- A rotary bearing through the wall of a switch box. It joins a plate outside to a lever inside. One serves the operating handle, one the padlock flag.
- Datum: the wall's inner face. The wall is 1.5 mm steel with a 30 mm hole. A loose washer, 2 thick with a 30 mm bore, lies on its outside.
- Inner lever: 6 mm plate, its face 8.5 mm inside the datum, with two M5 threads 21 mm apart.
- Outer plate: 2 mm thick, its underside 4 mm outside the datum. Two M5 x 20 screws run from it to the inner lever.
- On the handle's side, a 3 mm handle lies on the outer plate. An M6 x 16 screw on the axis holds it and must come out without freeing the rest.
- Greatest torque 19.8 Nm, from 150 N at the handle's eye.
- The hub must not pull out through the wall. Indoors, dry.
- 2,000 a year.

This is a round part with a shoulder, so it is turned from free-cutting bar and zinc plated. The same piece serves both places.

- **Bearing:** a 29.7 mm spigot runs in the 30 mm holes of wall and washer. The washer is loose, so at this wall only the 1.5 mm sheet takes side loads.
- **End play:** the spigot is 4.5 mm long through those 3.5 mm, so 1 mm of play remains and tightening the screws cannot clamp the wall.
- **Flange:** 38 mm across, 4 mm more than the hole on every side, so it cannot pull out. Its 8 mm thickness fills the space to the inner lever and leaves 0.5 mm to the wall.
- **Torque:** the two M5 screws carry it, 19.8 / 0.021 = 940 N each, so the hub needs no key. Four 5.5 mm holes let it go on at any quarter turn.
- **Handle:** the axis is tapped M6 right through. The handle's screw gets 11 mm of thread and comes out alone.

The part in FreeCAD (millimetres):

```python
"""Hub. Its origin is on the axis at the flange's face against the inner lever, 8.5 mm inside the wall's inner face; z points out of the box."""

import FreeCAD as App
import Part
from FreeCAD import Vector
from math import cos, radians, sin


def polar(r, angle):
    return r * cos(radians(angle)), r * sin(radians(angle))


M5_HOLE = 5.5
HUB_D = 38
HUB_L = 8
SPIGOT_D = 29.7
SPIGOT_L = 4.5
HUB_SCREWS = 10.5


def holes(shape, d, points, reach=4):
    """Pierces the shape, within reach of the XY plane."""
    return shape.cut([Part.makeCylinder(d / 2, 2 * reach, Vector(x, y, -reach)) for x, y in points])


def hub_holes(shape, d, step=90, start=0):
    return holes(shape, d, [polar(HUB_SCREWS, start + a) for a in range(0, 360, step)], HUB_L + SPIGOT_L + 1)


hub = Part.makeCylinder(HUB_D / 2, HUB_L)
spigot = Part.makeCylinder(SPIGOT_D / 2, HUB_L + SPIGOT_L)
part = hub.fuse(spigot).removeSplitter()
top = [e for e in part.Edges if e.BoundBox.ZMin > HUB_L + SPIGOT_L - 0.01]
part = part.makeChamfer(0.5, top)
part = holes(part, 6, [(0, 0)], HUB_L + SPIGOT_L + 1)
part = hub_holes(part, M5_HOLE)

result = part
Part.show(result)
```
